This pulley drives a robot's carriage along a fixed toothed belt.

- Belt: HTD, 5 mm pitch, 30 mm wide, wrapped half round the pulley. Pull up to 1,300 N.
- The reducer's shaft turns at 600 rpm; the belt must run at 1.5 m/s or more.
- Shaft: 16 mm diameter, 27.5 mm long from its shoulder, with a 5 mm key 22 mm long whose top stands 10 mm from the centre, and an M5 thread in its end.
- Measured from the shaft's shoulder, the belt runs from 2.5 to 32.5 mm.
- Flanged idlers on both sides already guide the belt.
- The screw that holds the pulley should not stick out past it.

We need 300 a year.

At 600 rpm, 32 teeth of 5 mm give 1.6 m/s. The peak pull of 1,300 N acts at 25.5 mm, so the key passes 33 Nm. With 2 mm of key height in the hub over 22 mm, that presses the keyway with about 94 MPa, well within 6061-T6.

Toothed bar is sold in this pitch, so the pulley is sawn off, bored and broached, with no tooth cutting. 

The belt reaches 5 mm past the end of the shaft, so the pulley is 34 mm long. A recess in its outer end, 26 mm wide and 6 mm deep, takes the 24 mm washer and the button head, together 5.75 mm high. They clamp the pulley against the shoulder and stay inside it. The idlers guide the belt, so the pulley needs no flanges.

CAD program (build123d, mm):

```python
"""Traverse pulley."""

from build123d import *

UP = (0, 0, 1)
DOWN = (0, 0, -1)


def pair(pitch, centre=0):
    return centre - pitch / 2, centre + pitch / 2


LEAD_IN = 0.5
SHAFT_D, SHAFT_SHOULDER, SHAFT_END, KEY_W, KEYWAY_TOP = 16, 9, 37, 5, 10.3  # key DIN 6885
TOOTH = (3, 2.2)
PULLEY = {24: (37, 28), 32: (49.8, 34)}  # teeth: outside diameter, length
WASHER_D = 24


def block(x, y, z, mode=Mode.ADD):
    with Locations((sum(x) / 2, sum(y) / 2, sum(z) / 2)):
        Box(abs(x[1] - x[0]), abs(y[1] - y[0]), abs(z[1] - z[0]), mode=mode)


def bosses(points, way, d, length, mode=Mode.ADD):
    with Locations(*(Plane(p, z_dir=way) for p in points)):
        Cylinder(d / 2, length, align=(Align.CENTER, Align.CENTER, Align.MIN), mode=mode)


def holes(points, way, d, depth):
    bosses(points, way, d, depth, Mode.SUBTRACT)


def seat(point, way, d, depth):
    """A fitted bore with its lead-in."""
    holes([point], way, d, depth)
    with Locations(Plane(point, z_dir=way)):
        Cone(d / 2 + LEAD_IN, d / 2, LEAD_IN, align=(Align.CENTER, Align.CENTER, Align.MIN), mode=Mode.SUBTRACT)


def toothed_drum(teeth, length):
    with BuildSketch() as section:
        Circle(PULLEY[teeth][0] / 2)
        with PolarLocations(PULLEY[teeth][0] / 2, teeth):
            SlotOverall(2 * TOOTH[1], TOOTH[0], mode=Mode.SUBTRACT)
    extrude(section.sketch, length)


teeth = 32

length, hub = PULLEY[teeth][1], SHAFT_END - SHAFT_SHOULDER
with BuildPart() as pulley:
    toothed_drum(teeth, length)
    seat((0, 0, 0), UP, SHAFT_D, length)
    block((0, KEYWAY_TOP), pair(KEY_W), (0, length), Mode.SUBTRACT)
    if length > hub:
        holes([(0, 0, length)], DOWN, WASHER_D + 2, length - hub)

result = pulley.part
```
